A steel screw in the top of a valve knob has to be covered against acid fumes, yet stay reachable for service. The knob's flat top is the datum. Its central well is 7.9 mm wide and the screw head ends 1 mm below the top. Two opposite windows, 4.3 mm wide, run from 6.95 to 8.7 mm from the axis through a 4 mm deck; under the deck there is free depth outside a hub that reaches 6.7 mm from the axis. The top is about 30 mm across, and no more than 5 mm of height is available above it. The cover goes on by hand without tools and carries no working load. Plan for 10,000 a year.

With no load to carry, the cover can be a single snap-on moulding. PP suits it: it resists the fumes and bends repeatedly without cracking.

The plate is a hexagon, 18 mm across flats and 3.3 mm thick, so it covers both the well and the windows. Its flat underside clears the screw head.

Two arms, 4 mm wide and 1 mm thick, drop through the windows and hook under the deck with 0.45 mm barbs. Bending an arm by 0.45 mm at 4.45 mm from its root strains it by 1.5 x 1 x 0.45 / 4.45², about 3.4%, which PP takes for a brief snap. Bent inward, the tips still clear the hub.

Sloped tips lead the arms in. The holding faces are 45° ramps instead of square hooks, so a firm pull brings the cap off.

CAD program (CadQuery, mm):

```python
"""Cap."""

import math

import cadquery as cq

DECK_T = 4
CAP_AF, CAP_T = 18, 3.3
ARM_X, ARM_W, ARM_T, BARB = 8.7, 4, 1, 0.45

cap = (
    cq.Workplane("XY")
    .polygon(6, CAP_AF / math.cos(math.pi / 6))
    .extrude(CAP_T, taper=1)
    .edges("not <Z")
    .fillet(0.3)
)

# snap arms with a lead-in, and a 45 degree ramp to pull the cap off
arm = (
    cq.Workplane("XZ", origin=(ARM_X, 0, -DECK_T))
    .polyline([(0, DECK_T), (-ARM_T, DECK_T), (0.1 - ARM_T, -2), (-0.2, -2), (BARB, -0.7), (BARB, -BARB), (0, 0)])
    .close()
    .extrude(ARM_W / 2, both=True)
)

result = cap.union(arm).union(arm.mirror("YZ"))
```
